- Body of a small servo; carries motor, potentiometer and gear pin. 300,000 a year, used in room air.
- Datum: output axis, x toward the motor; heights from the servo's base, in mm.
- Bottom cover joins at 2.4, top cover at 16.6. A circuit board, 20.4 x 9.8 with its corners clipped by 1.9 to clear the screws, lies inside from 2.1 to 2.9, centred at x 5.4. The body passes a 23.5 x 12.8 opening centred at x 5.4.
- Motor at x 11.74: 10 across, flats 8 apart facing ±x, face at 14.9, boss 3.2 x 0.7, hole 1.2 in its face at y 3.3. It must fit one way only.
- Potentiometer at x 0: face at 14.9, boss 3.2 x 1, body 9.6 wide; hooks 2.4 wide at y ±4 catch at 16.0.
- Gear pin, 1.0 across, at x 6.02, from 14.2 up; it enters the top cover's socket by 1.2.
- First gear, 9.86 across, turns on the pin from 16.3 to 17.2.
- Second gear, on the output axis, has its underside at 17.5 and passes thrust down.
- Four 1.2 screws pass at x -4.55 and 15.35, y ±4.55.

Motor and potentiometer come in from below and gears from above, so I make a cup, open at the bottom, with a 1.0 mm deck at 14.9. It is injection moulded in ABS with 1.05 mm walls. Half a degree of draft widens it to 23.25 x 12.45 at the bottom joint, which still passes the opening.

A rib and the end wall hold the motor by its flats. A 1.0 mm peg enters the hole in its face, so it seats one way round. Windows in the deck take the potentiometer's hooks, and two crush ribs stop its body turning.

The pin's seat is a hexagon 0.98 across flats: six flats give more easily than a full bore. The second gear runs on a ring 1.5 tall, left open on one side because the first gear sweeps to within 1.1 mm of the output axis.

Stepped lips locate both covers. The one at the motor end is 1.8 tall, so it lines up the top cover before the socket reaches the pin.

The model, in build123d:

```python
"""Middle case. A cup that is open below. Its deck carries the motor, the gear pin and the potentiometer."""

import math
from build123d import *

LENGTH, WIDTH, CORNER_R = 23.0, 12.2, 1.0  # at the top seam
WALL, GEAR_WALL, DRAFT, INNER_R = 1.05, 0.9, 0.5, 0.3  # the wall is thinner where a wheel passes
BOTTOM_SEAM = 2.4
TOP_SEAM = 16.6
CASE_X = (LENGTH - WIDTH) / 2  # the middle of the case
SLOPE = math.tan(math.radians(DRAFT))
FLARE = (TOP_SEAM - BOTTOM_SEAM) * SLOPE  # a side, at the bottom seam
STEP, STEP_PLAY, RIM, RIM_PLAY = 0.5, 0.05, 0.45, 0.1  # both case joints are stepped; the top one locates the bearings
DECK_UNDER, DECK_TOP, STEP_TOP = 14.9, 15.9, TOP_SEAM + STEP
LIP_T, WELL_X = 1.1, (-1.6, 11.4)  # the top step is a lip at each end of the deck
GUIDE_TOP = TOP_SEAM + 1.8  # the lip at the motor end lines the cover up before its socket meets the gear pin
RIB_UNDER, RIB_T = 11.6, 1.15  # the rib between motor and potentiometer
TIP_CHAMFER, LEAD_IN, LIP_LEAD_IN = 0.1, 0.3, 0.2  # chamfers of pins; of bores, seats and spigots; the width of the bottom lip's
SCREW_CHANNEL_D = 1.4
SCREW_INSET = 1.55
BOSS_R = 1.3
SCREW_DX, SCREW_Y = LENGTH / 2 - SCREW_INSET, WIDTH / 2 - SCREW_INSET
SCREW_PLACES = [(CASE_X + i * SCREW_DX, j * SCREW_Y) for i in (-1, 1) for j in (-1, 1)]
PIN_X, MOTOR_CENTRES = 6.02, 5.72
MOTOR_X = PIN_X + MOTOR_CENTRES
SNUG = 0.01
PRESS = 0.04
END_PLAY, GAP = 0.1, 0.3  # at each end of a gear; between faces that pass each other
PIN_D = 1.0
PIN_Z = 14.2
PIN_PRESS = 0.02
PIN_BOSS_D, THRUST_D = 2.6, 2.6
GEAR_1_FACE = 0.9
THRUST_TOP = DECK_TOP + GAP
GEAR_1_Z = THRUST_TOP + END_PLAY
GEAR_2_Z = GEAR_1_Z + GEAR_1_FACE + GAP
SEAT_R, SEAT_ANGLE, SEAT_RIB_PITCH = 2.6, 240, 55  # the second gear's seat on the deck, open toward the first gear
MOTOR_FLATS = 8.0
MOTOR_BOSS_D = 3.2
MOTOR_KEY_Y = 3.3
MOTOR_KEY_D = 1.0
MOTOR_KEY_L = 0.5
POT_W = 9.6
POT_BUSH_D = 3.2
HOOK_Y = 4.0
HOOK_W = 2.4
POT_KEY_X = 3.3
POT_KEY_R = 0.4
UP = (Align.CENTER, Align.CENTER, Align.MIN)
DOWN = (Align.CENTER, Align.CENTER, Align.MAX)


def level(z):
    return Plane.XY.offset(z)


def polar(r, angle):
    return (r * math.cos(math.radians(angle)), r * math.sin(math.radians(angle)))


def case_outline(z, grow=0.0):
    """The outside of the case, grown by so much a side."""
    with BuildSketch(level(z)) as outline:
        with Locations((CASE_X, 0)):
            RectangleRounded(LENGTH + 2 * grow, WIDTH + 2 * grow, max(CORNER_R + grow, 0.5))
    return outline.sketch


def gear_room(z, inset=0.0):
    """The inside of the top cover: hollowed round both shafts, with two screw bosses in the far corners."""
    r, far = WIDTH / 2 - WALL - inset, LENGTH - WIDTH / 2 - WALL - inset
    boss_x, boss_y = CASE_X + SCREW_DX - BOSS_R - inset, SCREW_Y - BOSS_R - inset
    with BuildSketch(level(z)) as room:
        with BuildLine():
            Polyline((0, r), (boss_x, r), (boss_x, boss_y), (far, boss_y), (far, -boss_y), (boss_x, -boss_y), (boss_x, -r), (0, -r), close=True)
        make_face()
        corners = room.vertices().filter_by(lambda v: v.X > 1)
        fillet(corners.filter_by(lambda v: abs(v.X - boss_x) + abs(abs(v.Y) - boss_y) < 0.01), BOSS_R + inset)
        fillet(room.vertices().filter_by(lambda v: abs(v.X - boss_x) + abs(abs(v.Y) - r) < 0.01 or abs(v.X - far) < 0.01), 0.4 - inset)
        with Locations((0, 0), (PIN_X, 0)):
            Circle(WIDTH / 2 - GEAR_WALL - inset)
    return room.sketch


def top_lip(top, x, keep):
    """The chamfered spigot that enters the top cover, on one side of x."""
    with BuildPart() as lip:
        inset = STEP_PLAY + (top - TOP_SEAM) * SLOPE
        loft([gear_room(TOP_SEAM, STEP_PLAY), gear_room(top - LEAD_IN, inset), gear_room(top, inset + LEAD_IN)], ruled=True)
        split(bisect_by=Plane.YZ.offset(x), keep=keep)
    return lip.part


def sector(z, r_in, r_out, middle, width):
    """A piece of a ring about the axis."""
    a, b = middle - width / 2, middle + width / 2
    with BuildSketch(level(z)) as piece:
        with BuildLine():
            ThreePointArc(polar(r_in, a), polar(r_in, middle), polar(r_in, b))
            Line(polar(r_in, b), polar(r_out, b))
            ThreePointArc(polar(r_out, b), polar(r_out, middle), polar(r_out, a))
            Line(polar(r_out, a), polar(r_in, a))
        make_face()
    return piece.sketch


def bore_section(d, z0, z1, lead_in=LEAD_IN):
    """The half section of a bore from z0 to z1, with a chamfer at its mouth z0."""
    way = math.copysign(lead_in, z1 - z0)
    with BuildSketch(Plane.XZ) as section:
        with BuildLine():
            Polyline((0, z0), (d / 2 + lead_in, z0), (d / 2, z0 + way), (d / 2, z1), (0, z1), close=True)
        make_face()
    return section.sketch


def bore(d, z0, z1, x=0.0, y=0.0, lead_in=LEAD_IN):
    """A chamfered bore at x, y, as a solid to subtract."""
    with BuildPart() as tool:
        revolve(bore_section(d, z0, z1, lead_in), Axis.Z)
    return tool.part.moved(Pos(x, y))


lip_z = BOTTOM_SEAM - STEP
rib_x, rib_h = MOTOR_X - MOTOR_FLATS / 2 - STEP_PLAY - RIB_T / 2, DECK_UNDER - RIB_UNDER
with BuildPart() as case:
    extrude(case_outline(BOTTOM_SEAM, FLARE), TOP_SEAM - BOTTOM_SEAM, taper=DRAFT)
    # The steps that locate both covers, and the well in which the first gear runs
    add(top_lip(STEP_TOP, WELL_X[0], Keep.BOTTOM))
    add(top_lip(GUIDE_TOP, WELL_X[1], Keep.TOP))
    lip = FLARE - RIM - RIM_PLAY
    loft([case_outline(lip_z, lip - LIP_LEAD_IN), case_outline(lip_z + LEAD_IN, lip), case_outline(BOTTOM_SEAM, lip)], ruled=True)
    with BuildSketch(level(DECK_TOP)):
        add(gear_room(0))
        offset(amount=-LIP_T)
        with Locations((sum(WELL_X) / 2, 0)):
            Rectangle(WELL_X[1] - WELL_X[0], WIDTH - 2 * GEAR_WALL)
    extrude(amount=GUIDE_TOP - DECK_TOP, mode=Mode.SUBTRACT)
    # The second gear's ribbed seat takes a push on the output shaft
    with Locations((0, 0, DECK_TOP)):
        with PolarLocations((SEAT_R + WIDTH / 2 - GEAR_WALL - LIP_T) / 2, 3, 180 - SEAT_RIB_PITCH, 3 * SEAT_RIB_PITCH):
            Box(SEAT_R, LIP_T, STEP_TOP - DECK_TOP, align=UP)
    extrude(sector(DECK_TOP, POT_BUSH_D / 2 + STEP_PLAY, SEAT_R, 180, SEAT_ANGLE), GEAR_2_Z - END_PLAY - DECK_TOP, dir=(0, 0, 1))
    # Room for motor, potentiometer and board, with a channel in each corner for a screw
    with BuildPart(mode=Mode.SUBTRACT) as room:
        with BuildSketch(level(lip_z)):
            with Locations((CASE_X, 0)):
                RectangleRounded(LENGTH + 2 * (FLARE - WALL), WIDTH + 2 * (FLARE - WALL), CORNER_R)
        extrude(amount=DECK_UNDER - lip_z, taper=DRAFT)
        fillet(room.edges().group_by(Axis.Z)[-1], INNER_R)
    for x, y in SCREW_PLACES:
        with Locations((x, y, lip_z)):
            Cone(SCREW_CHANNEL_D / 2 + FLARE, SCREW_CHANNEL_D / 2 - 0.01, TOP_SEAM - lip_z, align=UP, mode=Mode.SUBTRACT)
    # Two crush ribs keep the potentiometer from turning; a cross rib holds the motor by its flat
    with Locations(*((POT_KEY_X, side * (POT_W / 2 - PRESS + POT_KEY_R), RIB_UNDER) for side in (-1, 1))):
        Cone(0.6 * POT_KEY_R, POT_KEY_R, rib_h, align=UP)
    with BuildSketch(Plane.XZ):
        with Locations((rib_x, DECK_UNDER)):
            Trapezoid(RIB_T, rib_h, 90 - DRAFT, rotation=180, align=(Align.CENTER, Align.MIN))
    extrude(amount=(WIDTH - WALL) / 2, both=True)
    # The gear pin's seat is a hexagon, whose six flats give as the pin is pressed in
    with Locations((PIN_X, 0, PIN_Z - WALL)):
        Cone(PIN_BOSS_D / 2 - STEP_PLAY, PIN_BOSS_D / 2, DECK_UNDER - PIN_Z + WALL, align=UP)
    with Locations((PIN_X, 0, DECK_TOP)):
        Cylinder(THRUST_D / 2, THRUST_TOP - DECK_TOP, align=UP)
    with BuildSketch(level(PIN_Z)):
        with Locations((PIN_X, 0)):
            RegularPolygon((PIN_D - PIN_PRESS) / 2, 6, major_radius=False)
    extrude(amount=THRUST_TOP - PIN_Z, mode=Mode.SUBTRACT)
    with Locations((PIN_X, 0, THRUST_TOP)):
        Cone(PIN_D / 2 - TIP_CHAMFER, PIN_D / 2 + LEAD_IN, LEAD_IN + TIP_CHAMFER, align=DOWN, mode=Mode.SUBTRACT)
    # Seats of motor and potentiometer, and windows for the potentiometer's hooks
    add(bore(MOTOR_BOSS_D + SNUG, DECK_UNDER, DECK_TOP, MOTOR_X), mode=Mode.SUBTRACT)
    add(bore(POT_BUSH_D + SNUG, DECK_UNDER, DECK_TOP), mode=Mode.SUBTRACT)
    window_y = (HOOK_Y - STEP_PLAY, WIDTH / 2 - WALL)
    with Locations(*((0, side * sum(window_y) / 2, DECK_TOP) for side in (-1, 1))):
        Box(HOOK_W + GAP, window_y[1] - window_y[0], DECK_TOP - DECK_UNDER + INNER_R, align=DOWN, mode=Mode.SUBTRACT)
    # The peg that lets the motor seat one way round only
    with Locations((MOTOR_X, MOTOR_KEY_Y, DECK_UNDER)):
        Cone(MOTOR_KEY_D / 2 - TIP_CHAMFER, MOTOR_KEY_D / 2, MOTOR_KEY_L, align=DOWN)

result = case.part
```
